The wheel to be designed pulls a blind's bead chain: beads of 4.5 mm on a thin cord, at a pitch of 6 or 12 mm. The chain wraps half of it and pulls with up to 110 N; torque is 1.35 N m, both ways.

On its axis, z = 0 is the outer face, in mm. A 5.97 shaft with two flats reaches from the inside to z = 0. On it sits a steel driver, outside 13.4, from z 4.6 to 10.1. The driver has six notches of 24° with radial flanks, down to a diameter of 9.3. A 9 mm clip lies in front of it, z 3.9 to 4.6. The owner pushes the wheel on by hand, and a cover's boss of 9.6 at z -0.2 keeps it there.

Room: radius 15.3, z -0.4 to 10.3. Indoor use; one per drive, 50,000 a year.

Twelve beads at a 6 mm pitch close a circle of about 11.6 mm radius, so the wheel has twelve pockets. A chain with a 12 mm pitch uses every second one. Six forks hold one bead each in a groove 4.9 mm wide, and the next bead lies between two forks. Twelve wedges part the beads. They are tied into the forks' cheeks, and a slot of about 1.8 mm lets the cord through.

The inner side is a socket with six dogs of 20°, 4° less than the notches, so the wheel slips on easily. At 1.35 N m the dogs see about 6 MPa if all six share it, which polycarbonate carries. The bore runs on the shaft with 0.15 mm of play and takes no torque.

It is moulded, with slides round the rim that meet at wedges. Pockets in the outer face and a flute down each fork keep the walls even, so the thick parts don't sink.

The model, in build123d:

```python
"""Small bead wheel. One bead lies in each fork and one between two forks; slotted wedges stand between them."""

import math
from build123d import *

DRAFT, RIB_DRAFT = 1, 0.5
WHEEL_D, WHEEL_T = 30, 10
SHAFT_D = 6
HUB_D, HUB_DEEP, SPOKES, SPOKE_W = 9.6, 2.2, 3, 1.5
DRIVER_D = 13.4
DRIVER_ROOT = 9.3
DOGS, DOG_ANGLE, DOG_CORNER, DOG_DEEP, DOG_PLAY, BORE_PLAY = 6, 20, 0.25, 6.2, 0.4, 0.15
DRUM_D, DRUM_WALL, DRUM_RIM = 19, 1.7, 2.8
FORKS, FORK_TAPER, FORK_CORNER, FORK_GRIP, FORK_MOUTH, FORK_SLOT = 6, 2, 1.2, 12, 6, 1.5
SMALL_WHEEL = dict(fork=7.8, blend=0.5, seat=18.3, gap=4.9)  # for beads of 4.5 at a pitch of 6 or 12
DIVIDERS, DIVIDER_REACH, DIVIDER_TIP, DIVIDER_FLANK, DIVIDER_SLOT = 12, 12.7, 0.5, 16, 1.8  # wedges between the small beads
RUNNING = 0.03
BREAK = 0.3


def draw(sketch, height, draft=DRAFT, mode=Mode.ADD):
    """Extrudes a level sketch up or down; it narrows by its draft as it goes."""
    for face in sketch.faces():
        extrude(face if face.normal_at().Z * height > 0 else -face, abs(height), taper=draft, mode=mode)


def posts(places, d, z, draft=RIB_DRAFT, mode=Mode.ADD):
    """Bosses, pins or holes of diameter d at z[0], which narrow toward z[1]."""
    with BuildSketch(Plane.XY.offset(z[0])) as outline:
        with Locations(*places):
            Circle(d / 2)
    draw(outline.sketch, z[1] - z[0], draft, mode)


def turned(points, mode=Mode.ADD):
    """Revolves a polygon of (radius, z) about z."""
    with BuildSketch(Plane.XZ) as outline:
        Polygon(*points, align=None)
    revolve(outline.sketch, Axis.Z, mode=mode)


def lean(height, draft=DRAFT):
    return height * math.tan(math.radians(draft))


def polar(r, angle):
    return r * math.cos(math.radians(angle)), r * math.sin(math.radians(angle))


def notched_disc(d, root, notch, z):
    """A disc with a notch for each dog; the flanks are radial, so that dogs and driver meet flat."""
    with BuildSketch(Plane.XY.offset(z)) as outline:
        Circle(d / 2)
        with PolarLocations(0, DOGS):
            Polygon((0, 0), polar(d, -notch / 2), polar(d, notch / 2), align=None, mode=Mode.SUBTRACT)
        Circle(root / 2)
        fillet(outline.vertices(), DOG_CORNER)
    return outline.sketch


def wheel_hub(drum):
    """Hollows a wheel down to its web: hub and spokes on the outer side, the socket for the driver on the inner side."""
    socket, r, web = DRIVER_D + DOG_PLAY, (SHAFT_D - RUNNING + BORE_PLAY) / 2, WHEEL_T - DOG_DEEP
    with BuildPart(mode=Mode.PRIVATE) as hollow:
        with BuildSketch() as pockets:
            Circle(drum / 2 - DRUM_WALL)
            Circle(HUB_D / 2, mode=Mode.SUBTRACT)
            with PolarLocations(drum / 4, SPOKES):
                Rectangle(drum / 2, SPOKE_W, mode=Mode.SUBTRACT)
        draw(pockets.sketch, HUB_DEEP)
        draw(notched_disc(socket, DRIVER_ROOT + DOG_PLAY, DOG_ANGLE, WHEEL_T), -DOG_DEEP, RIB_DRAFT)
        posts([(0, 0)], socket + 2 * BREAK, (WHEEL_T, WHEEL_T - BREAK), 45)
    add(hollow.part, mode=Mode.SUBTRACT)
    turned([(0, 0), (r + lean(web, RIB_DRAFT), 0), (r, web - BREAK), (r + BREAK, web), (0, web)], Mode.SUBTRACT)


def fork_groove(seat, gap):
    """A groove round the wheel, as (radius, z): narrow out to FORK_GRIP, then flared."""
    half = [(seat / 2 - lean(gap / 2), gap / 2), (FORK_GRIP, gap / 2 + 0.15), (WHEEL_D / 2, FORK_MOUTH / 2), (WHEEL_D, FORK_MOUTH / 2)]
    return [(r, WHEEL_T / 2 + h) for r, h in half] + [(r, WHEEL_T / 2 - h) for r, h in reversed(half)]


def star_wheel(fork, blend, seat, gap):
    """Six forks on a drum, in whose waist the beads sit."""
    tip, drum = WHEEL_D / 2 - 0.1, DRUM_D / 2
    with BuildPart(mode=Mode.PRIVATE) as wheel:
        with BuildSketch(Plane.XY.offset(WHEEL_T / 2)) as star:
            root, end = fork / 2 + lean(drum, FORK_TAPER), fork / 2 - lean(tip - drum, FORK_TAPER)
            with PolarLocations(0, FORKS):
                Polygon((0, -root), (tip, -end), (tip, end), (0, root), align=None)
            Circle(seat / 2)
            corners = star.vertices().sort_by_distance((0, 0, 0))
            fillet(corners[-2 * FORKS:], FORK_CORNER)
            fillet(corners[:2 * FORKS], blend)
        for z, way in ((0, 1), (WHEEL_T, -1)):
            draw(star.sketch, -way * WHEEL_T / 2)
            turned([(0, z), (drum - lean(DRUM_RIM), z), (drum, z + way * DRUM_RIM), (drum - 1.2, z + way * (DRUM_RIM + 1.2)), (0, z + way * (DRUM_RIM + 1.2))])
        turned(fork_groove(seat, gap), Mode.SUBTRACT)
        for z, way in ((0, 1), (WHEEL_T, -1)):
            turned([(WHEEL_D / 2 - 2, z), (WHEEL_D / 2 + 0.5, z), (WHEEL_D / 2 + 0.5, z + way)], Mode.SUBTRACT)
            with BuildSketch(Plane.XY.offset(z)) as slots:  # a flute down each fork keeps its wall even
                with PolarLocations((DRUM_D + WHEEL_D) / 4 - 0.8, FORKS):
                    SlotOverall((WHEEL_D - DRUM_D) / 2 - 1.6, FORK_SLOT)
            draw(slots.sketch, way * 1.2, 5, Mode.SUBTRACT)
        wheel_hub(DRUM_D)
    return wheel.part


foot = SMALL_WHEEL["seat"] / 2 - 0.5
root = DIVIDER_TIP / 2 + lean(DIVIDER_REACH - foot, DIVIDER_FLANK)
with BuildPart() as wheel:
    with BuildSketch(Plane.XY.offset(WHEEL_T / 2)):
        with PolarLocations(0, DIVIDERS, start_angle=180 / DIVIDERS):
            Polygon((foot, -root), (DIVIDER_REACH, -DIVIDER_TIP / 2), (DIVIDER_REACH, DIVIDER_TIP / 2), (foot, root), align=None)
    extrude(amount=FORK_MOUTH / 2, both=True)
    turned(fork_groove(2 * foot - 1, DIVIDER_SLOT), Mode.SUBTRACT)
    add(star_wheel(**SMALL_WHEEL))

result = wheel.part
```
